Every arm of a spraying drone carries a navigation lamp at its tip. The lamp needs a clear cover that also closes the tip.

Measured from the tip's end face and the arm's axis:
- The tip is a clamp, 46 mm outside, 40.05 mm bore. The arm's tube ends 11 mm inside it.
- Two M3 screws enter from left and right, 5 mm inside the end face, and reach 2 mm into the bore.
- The lamp is a disc of 35.3 mm diameter with a 1.6 mm rim, 10 mm tall in front of it. It is glued in.
- On some arms a 4 mm lead drops from the bore, 5.5 mm inside the face, through a notch 6 mm wide. It must be covered from the front down to 35 mm below the axis.
- Light must show ahead and to both sides.
- Knocks, sun, pesticide spray, hosing. 2,400 a year.

Clear and hard to break means polycarbonate. Bare, it yellows in the sun, and the solvents in some pesticides craze and crack it. So it must be a UV-stabilised grade, dipped in a siloxane hard coat before the lamp is glued in; a coated sample has yet to be tried in the pesticides that the drone will spray. 2,400 a year carry a mould, and moulding puts the lamp's seat, the spigot and the lead's cover into one piece.

A spigot of 39.8 mm diameter, 10 mm long, slides into the bore and stops 1 mm short of the tube. The screws' tips enter two 3.1 mm holes in it. A 44 mm shoulder, 3 mm thick, meets the clamp's end face, and the mould parts there.

In front stands a dome 22 mm high with walls of 2 to 2.5 mm and eight ribs inside. The lamp sits against a small step at the shoulder.

For the lead, the spigot has a notch 6.5 mm wide at the bottom. Below it a hollow tab, 20 mm wide and 12 mm deep, reaches 38 mm under the axis and hides the drop. Its roof is R3 outside and R1 inside, so the wall stays even round the bend.

The model, in CadQuery:

```python
"""Lamp lens."""

import cadquery as cq

SIDES = (-1, 1)  # left, right
CLAMP_END = 46
LENS_SCREW_X = 41
DROP_W = 6
CORNER_R, ROOF_R = 4, 3  # outside radii of the tab, in plan and round the roof; inside they are one wall less
LENS_D, LENS_H, LENS_WALL, LENS_SPIGOT, LENS_TAB, LENS_RIBS, LENS_PIN_HOLE = 44, 22, 2, (39.8, 10), (20, 18, 12), 8, 3.1


def turned(profile):
    """A round body from its (radius, length) outline."""
    return cq.Workplane("XZ").polyline(profile).close().revolve(360, (0, 0, 0), (0, 1, 0))


def tab_room():
    near, far = LENS_SPIGOT[0] / 2 + 0.1, LENS_D / 2 + LENS_TAB[1] - 2 - LENS_WALL
    outline = cq.Sketch().rect(LENS_TAB[0] - 2 * LENS_WALL, far - near).vertices().fillet(CORNER_R - LENS_WALL)
    return (
        cq.Workplane("XY", origin=(0, -(near + far) / 2, 0))
        .placeSketch(outline)
        .extrude(LENS_TAB[2] - LENS_WALL, taper=4)
        .faces(">Z")
        .edges()
        .fillet(ROOF_R - LENS_WALL)
    )


def lamp_lens_moulding():
    """Its axis is z; the shoulder that meets the clamp lies at z = 0, and the tab points to -y."""
    r, w, (spigot, deep) = LENS_D / 2, LENS_WALL, LENS_SPIGOT
    inner = spigot / 2 - w
    rib = (
        cq.Workplane("XY", origin=(inner - 2.5, 0, LENS_H - w))
        .workplane(invert=True)
        .rect(6, 1.6)
        .extrude(LENS_H - w - 4, taper=0.8)
    )
    tab_length = LENS_TAB[1] + r / 2
    outline = cq.Sketch().rect(LENS_TAB[0], tab_length).vertices().fillet(CORNER_R)
    tab = (
        cq.Workplane("XY", origin=(0, 2 - r - LENS_TAB[1] + tab_length / 2, 0))
        .placeSketch(outline)
        .extrude(LENS_TAB[2], taper=4)
        .faces(">Z")
        .edges()
        .fillet(ROOF_R)
    )
    cavity = turned([(0, LENS_H - w), (inner - 1.5, LENS_H - w), (inner - 0.7, LENS_H - w - 0.8), (inner - 0.4, 0), (inner - 0.2, 0), (inner, -deep), (0, -deep)])
    part = (
        turned([(0, LENS_H), (r - 2.5, LENS_H), (r - 2, 3), (r, 3), (r, 0), (spigot / 2, 0), (spigot / 2 - 0.2, -deep), (0, -deep)])
        .faces(">Z")
        .edges()
        .fillet(3)
        .union(tab)
        .cut(tab_room())
        .cut(cavity)
    )
    for i in range(LENS_RIBS):
        part = part.union(rib.rotate((0, 0, 0), (0, 0, 1), (i + 0.5) * 360 / LENS_RIBS))
    drop = (
        cq.Workplane("XY", origin=(0, -inner, -deep))
        .rect(DROP_W + 0.5, DROP_W + 2)
        .extrude(deep - w, taper=1.5)
    )
    return part.cut(drop)


result = lamp_lens_moulding()
for s in SIDES:
    pin_hole = (
        cq.Workplane("YZ", origin=(s * LENS_SPIGOT[0] / 2, 0, LENS_SCREW_X - CLAMP_END))
        .circle(LENS_PIN_HOLE / 2)
        .extrude(-s * (LENS_WALL + 1))
    )
    result = result.cut(pin_hole)
```
